In the right ankle of a walking exoskeleton, a rocker joins the shank rod to the foot and works against two springs. From the ankle axis: the pin is 10 mm, in flanged bushes 12 mm outside with 18 x 1 mm flanges, between walls 26 mm apart. M8 screws 32 mm ahead and behind press down on the springs, with up to 2.1 kN each. At 10 degrees either way the rocker must land on wall tops 48 mm out and 15.7 mm below the axis. The 22 mm shank rod ends 36 mm up and leans 4 degrees outward at the top, about a point 42 mm up, where an M5 screw locks it. Thin wires leave the rod's bore and come out sideways 17 mm above the axis. The ankle gets wet. We build 100 a year.

The foot must stand flat although the leg leans, so the 4 degrees are built into this part: its body is square to the ankle pin, and only the rod's boss is tilted.

It is milled from 7075-T6 and anodised. The boss is 29 mm across, with a bore 36 mm deep for the bonded rod. The hub is 23.8 mm thick; with the two bush flanges it fills the 26 mm gap to 0.1 mm a side.

The spring arms are 16 x 16 mm. At the arm's foot, 2.1 kN x 11 mm / 683 mm³ gives 34 MPa from the spring alone, and the height leaves 16 mm for each M8 thread. The undersides of the tips slope at 10 degrees, so they land flat on the walls and not on an edge. A 7 mm bore below the rod meets an 8 mm cross hole for the wires.

CAD program (OpenSCAD, mm):

```openscad
// Ankle rocker right.

$fn = 96;
eps = 0.01;

LEG_CANT = 4;  // the legs converge toward the feet
ANKLE_LIMITS = [-10, 10];
LEAD_IN = 0.4;
ROD_D = 22;
WIRE_GROMMET = [2.1, 8, 4];
SHANK_ROD = [36, 273];
ROCKER_HALF = 11.9;
ROCKER_BOSS = [29, 34, 72];  // diameter, from, to
ROCKER_ARM = [45, 54];  // its flat tip, from, to
ROCKER_T = 8;
ROD_PIN_Y = 42;
ROCKER_SHOULDER = ROCKER_BOSS[1] - 2;
ANKLE_PIN_D = 10;
SPRING_X = 32;

boss = ROCKER_BOSS[0];
low = ROCKER_BOSS[1];
top = ROCKER_BOSS[2];
heel = ROCKER_ARM[0];
toe = ROCKER_ARM[1];

tip = [toe, (toe - heel) * tan(ANKLE_LIMITS[1]) - ROCKER_T, 0];
side = [
    [17, -ROCKER_T - 6, -6],
    [heel, -ROCKER_T, 0],
    tip,
    [heel, ROCKER_T - 4, 4],
    [boss / 2 + 6.5, ROCKER_T + 6, -6],
    [boss / 2 + 0.5, low, 0]
];
other_side = [for (i = [len(side) - 1 : -1 : 0]) [-side[i][0], side[i][1], side[i][2]]];

function polar(r, angle) = r * [cos(angle), sin(angle)];

function wrap(angle) = angle - 360 * floor(angle / 360);

// Direction of the tangent from circle a to circle b, each [x, y, r]; a negative r is passed clockwise.
function heading(a, b) =
    let (dx = b[0] - a[0], dy = b[1] - a[1])
    atan2(dy, dx) + asin((a[2] - b[2]) / norm([dx, dy]));

// The points where the outline goes round one circle.
function bend(before, here, after) =
    let (
        arrive = heading(before, here),
        leave = heading(here, after),
        r = here[2],
        turn = r > 0 ? wrap(leave - arrive) : -wrap(arrive - leave),
        n = max(1, ceil(abs(turn) / 360 * $fn))
    )
    r == 0
        ? [[here[0], here[1]]]
        : [for (i = [0 : n]) [here[0], here[1]] + polar(r, arrive - 90 + turn * i / n)];

// A face bounded by tangents and arcs, anticlockwise round circles [x, y, r]: r > 0 convex, r < 0 concave, 0 a corner.
module outline(circles) {
    n = len(circles);
    polygon([
        for (i = [0 : n - 1])
            each bend(circles[(i + n - 1) % n], circles[i], circles[(i + 1) % n])
    ]);
}

// Puts z along the canted rod, which turns about its pin.
module along_rod() {
    translate([0, ROD_PIN_Y, 0])
        rotate([LEG_CANT, 0, 0])
            translate([0, -ROD_PIN_Y, 0])
                rotate([-90, 0, 0])
                    children();
}

module body() {
    difference() {
        linear_extrude(2 * ROCKER_HALF, center = true)
            outline(concat([[0, 0, 13]], side, other_side));
        along_rod()
            translate([0, 0, ROCKER_SHOULDER])
                cylinder(r = boss, h = top - ROCKER_SHOULDER);
    }
    // the boss is rooted in the shoulder
    along_rod()
        translate([0, 0, ROCKER_SHOULDER - 1])
            cylinder(d = boss, h = top - ROCKER_SHOULDER + 1);
}

// Trims the boss flush with the body and thins the arms, leaving a collar round the ankle pin.
module side_cuts() {
    for (s = [0, 1])
        mirror([0, 0, s]) {
            translate([-boss, 0, ROCKER_HALF])
                cube([2 * boss, low, boss - ROCKER_HALF]);
            translate([0, 0, ROCKER_T])
                linear_extrude(ROCKER_HALF - ROCKER_T + eps)
                    difference() {
                        translate([-60, -20])
                            square([120, 42]);
                        circle(d = 20);
                    }
        }
}

// Fitted bore with a lead-in, and the wires' way down from it.
module rod_bore() {
    along_rod() {
        translate([0, 0, SHANK_ROD[0]])
            cylinder(d = ROD_D, h = top - SHANK_ROD[0] + eps);
        translate([0, 0, top - LEAD_IN])
            cylinder(r1 = ROD_D / 2, r2 = ROD_D / 2 + LEAD_IN + eps, h = LEAD_IN + eps);
        translate([0, 0, 17])
            cylinder(d = 7, h = top - 17);
    }
}

difference() {
    body();
    side_cuts();

    cylinder(d = ANKLE_PIN_D + 2, h = 2 * ROCKER_HALF + 2 * eps, center = true);

    // the foot's wires leave the rod here
    translate([0, 17, 0])
        cylinder(d = WIRE_GROMMET[1], h = 2 * ROCKER_T + 2 * eps, center = true);

    rod_bore();

    translate([-boss / 2 - eps, ROD_PIN_Y, 0])
        rotate([0, 90, 0])
            cylinder(d = 5, h = 10 + eps);

    for (s = [-1, 1])
        translate([s * SPRING_X, 0, 0])
            rotate([90, 0, 0])
                cylinder(d = 8, h = 2 * ROCKER_T + 2 * eps, center = true);
}
```
